Fingers and dropped tools must be kept off the live terminals of a 72 V battery pack, 363 x 233 mm, in a drawer. From the pack's centre, with x along the drawer, the terminals stand at x = ±14 and up to y = ±103 mm; their screws rise 10.2 mm above the lids. Two insulating boots rise 11.5 mm and run out sideways to y = -129. Two hold-down straps, 60 mm wide, cross the pack at x = ±91 and press on the guard. Their legs go down outside y = ±120. Beneath each strap a foam pad carries the guard 12 mm above the lids. Each strap presses with 70 N. Sixty guards are needed a year, and the sheet must not feed a fire.

Against a hand or tool from above, a flat insulating sheet is enough, since the straps and pads already hold it up. I use 2 mm flame-retardant ABS, cut on a router, since a laser would drive poisonous fumes out of it. A 2 mm cutter leaves radii of 1 mm in the eight inner corners, which clear the straps and the boots. A firm push will bend it down onto the screw heads, but the sheet still lies between hand and metal.

The main field is 242 x 233 mm, so it reaches under the full width of both straps and covers every terminal. It passes between the straps' legs with 3.5 mm to spare on each side.

The middle, 121 mm long, is widened to 260 mm. These two wings cover the boots, save the last 3 mm of their sleeves. They also stand between the legs of the two straps, 0.5 mm from each, so the guard can't slide along the drawer. It therefore needs no screws of its own and lifts off once the straps are off. The outer corners are rounded.

A flat sheet alone doesn't keep fingers out from the sides. It leaves the 12 mm gap under the wings open, and at +y the first bare screw heads stand only 23 mm in from the edge. So each wing has a lip 20 mm deep, bent down hot, with its outer face at y = ±130. The lips end 6 mm below the lids and stand 11.5 mm from the batteries, so a finger that comes up between them would have to turn a sharp corner to reach a screw. Beyond the wings, the straps' legs and the pads close the gap. The lip at -y has two slots as deep as itself, 12 mm wide at x = ±14, for the boots and their leads. They are open below, so the guard still lifts off. They also run through the bend, where the ends of the boots show from above, with only insulated lead inside.

The part in build123d (millimetres):

```python
"""Terminal guard. It keeps fingers and tools off the 72 V terminals from above and from the sides, and lies between the straps' legs."""

from build123d import *

BATTERY_L = 181
BATTERY_W = 77
BATTERY_GAP = 1
GUARD_T = 2
GUARD_W = 260
LIP_H = 20  # from the top of the sheet
BEND_R = 2  # inside
SLOT_W = 12  # for the boots and their leads
POST_X = 14
STRAP_W = 60
BATTERY_X = (BATTERY_L + BATTERY_GAP) / 2
PACK_W = 3 * BATTERY_W + 2 * BATTERY_GAP

with BuildPart() as guard:
    with BuildSketch():
        RectangleRounded(2 * BATTERY_X + STRAP_W, PACK_W, 4)
    extrude(amount=GUARD_T)
    # Both wings with their lips, as one channel across the pack
    with BuildSketch(Plane.YZ):
        with Locations((0, GUARD_T - LIP_H)):
            RectangleRounded(GUARD_W, 2 * LIP_H, BEND_R + GUARD_T)
            RectangleRounded(GUARD_W - 2 * GUARD_T, 2 * (LIP_H - GUARD_T), BEND_R, mode=Mode.SUBTRACT)
            Rectangle(GUARD_W, LIP_H, align=(Align.CENTER, Align.MAX), mode=Mode.SUBTRACT)
    extrude(amount=(2 * BATTERY_X - STRAP_W - 1) / 2, both=True)
    fillet(guard.edges().filter_by(Axis.Y).group_by(Axis.Z)[0], 4)
    # The slots run through lip and bend
    with Locations((-POST_X, -GUARD_W / 2), (POST_X, -GUARD_W / 2)):
        Box(SLOT_W, 2 * (BEND_R + GUARD_T), 2 * LIP_H, mode=Mode.SUBTRACT)

result = guard.part
```
